- Bottom of a lift carriage that pushes sensors into the seabed in 0.05 mm steps; a lead screw drives it.
- Datum: screw axis, x right, y forward.
- Screw: a 10 mm collar rests on top. Below it a 7.5 mm neck, with flats 6.2 mm apart across y, passes through to an M6 nut. The plate must stop it turning. Force 400 N at peak.
- Side rods on top: 12 mm, M6, at (±108, 94).
- Mast lug on top: 4 mm plate at y = 110, with a 40 mm tab.
- Sensor tube: slides at (0, 172), in a bush with a 25 mm neck.
- Three 20 mm sensors rise through at (0, 89.5) and (±58.3, 113.7).
- Magnet holder: M5 at (-24.7, 24.7).
- Stop screws land on top at (±53, 34).
- Sea water; 12 a year.

The screw pushes 94 mm behind the rods, so this plate is a cantilever, and its bend shows up directly in the sensors' depth. That settles the thickness: 6 mm, where 4 mm would be (6/4)³ = 3.4 times as soft. It is 316, laser cut.

The outline widens from a rounded tip behind the screw to the rods, as the moment grows. Two windows take out metal between them but leave the landing spots of the stop screws solid. At the windows' front edge, where the middle sensor's hole also cuts in, 119 mm of width remains, and 400 × 80 / 714 gives 45 MPa in plain bending. Corners will see more, which is to be tested.

The screw's hole is cut with two flats 6.45 mm apart, so the plate itself is the key. The middle sensor gets a 26 mm hole, 3 mm clear all round. The outer two straddle the front edge, where the same circle cuts only an open notch 5 mm deep, again 3 mm clear. Only the tube bush's seat is milled, to 25 mm H8. The mast lug's tab is welded into its slot.

The model, in build123d:

```python
"""Lower carriage plate."""

import math
from build123d import *

PLATE = 4  # most laser-cut plates
HEAVY_PLATE = 6  # the lower carriage plate, which the lead screw drives well behind the side rods
TAB_PLAY = 0.25  # between two cut edges
SHEET_PLAY = 0.3  # a groove round a plate, which may come so much thicker
SLOT_PLAY = SHEET_PLAY + 0.2  # a cut slot, across the plate that stands in it
CLEAR = {2.5: 2.9, 3: 3.4, 4: 4.5, 5: 5.5, 6: 6.6}  # clearance holes, ISO 273
ROD_AT = (108, 94)
MAST_Y = 112
MAST_TAB = 40
HIGH_MAGNET_R, HIGH_MAGNET_ANGLE = 35, 135
STEM_Y = 172
STEM_GUIDE_NECK = 25
SENSORS = 8
SENSOR_PCD = 165
SENSOR_WAY_D = 26
SCREW_D = 10
SCREW_FLATS = 6.2
SCREW_NECK = 7.5


def polar(radius, angle):
    return radius * math.cos(math.radians(angle)), radius * math.sin(math.radians(angle))


def both_sides(*points):
    """The points, and their mirror images about the y axis."""
    return [(side * x, y) for x, y in points for side in (1, -1)]


def outline(*corners):
    """A polygon through (x, y) or (x, y, corner radius)."""
    with BuildSketch() as flat:
        with BuildLine():
            Polyline(*[c[:2] for c in corners], close=True)
        make_face()
        for x, y, radius in (c for c in corners if len(c) > 2):
            fillet(flat.vertices().sort_by_distance((x, y, 0))[0], radius)
    return flat.sketch if flat.face().normal_at().Z > 0 else Sketch([-flat.face()])


def symmetric(*half):
    """An outline from its right half."""
    return outline(*half, *[(-c[0], *c[1:]) for c in reversed(half) if c[0]])


def paired(*corners):
    """An outline and its mirror image."""
    return [outline(*corners), outline(*[(-c[0], *c[1:]) for c in corners])]


HIGH_MAGNET = polar(HIGH_MAGNET_R, HIGH_MAGNET_ANGLE)
MAST_LUG_Y = MAST_Y - PLATE / 2
SENSOR_WAYS = [(x, STEM_Y + y) for x, y in (polar(SENSOR_PCD / 2, 270 + k * 360 / SENSORS) for k in (-1, 0, 1))]

rx, ry = ROD_AT
with BuildPart() as plate:
    with BuildSketch():
        add(symmetric((0, -24, 18), (rx + 12, ry - 9, 8), (rx + 12, ry + 12, 11), (48, ry + 12), (42, MAST_Y + 10, 8), (22, 142, 15), (22, STEM_Y + 22, 21)))
        add(paired((34, 46, 4), (44, 46, 4), (80, 80, 3), (34, 80, 4)), mode=Mode.SUBTRACT)
        with Locations(*SENSOR_WAYS):  # the three rear sensors and their plugs stand up through these
            Circle(SENSOR_WAY_D / 2, mode=Mode.SUBTRACT)
        with Locations(*both_sides(ROD_AT)):
            Circle(CLEAR[6] / 2, mode=Mode.SUBTRACT)
        with Locations(HIGH_MAGNET):
            Circle(CLEAR[5] / 2, mode=Mode.SUBTRACT)
        with Locations((0, MAST_LUG_Y)):
            Rectangle(MAST_TAB + TAB_PLAY, PLATE + SLOT_PLAY, mode=Mode.SUBTRACT)
        with Locations((0, STEM_Y)):
            Circle(STEM_GUIDE_NECK / 2, mode=Mode.SUBTRACT)
        with BuildSketch(mode=Mode.SUBTRACT):  # keys the lead screw
            Circle((SCREW_NECK + TAB_PLAY) / 2)
            Rectangle(SCREW_D, SCREW_FLATS + TAB_PLAY, mode=Mode.INTERSECT)
    extrude(amount=HEAVY_PLATE)

result = plate.part
```
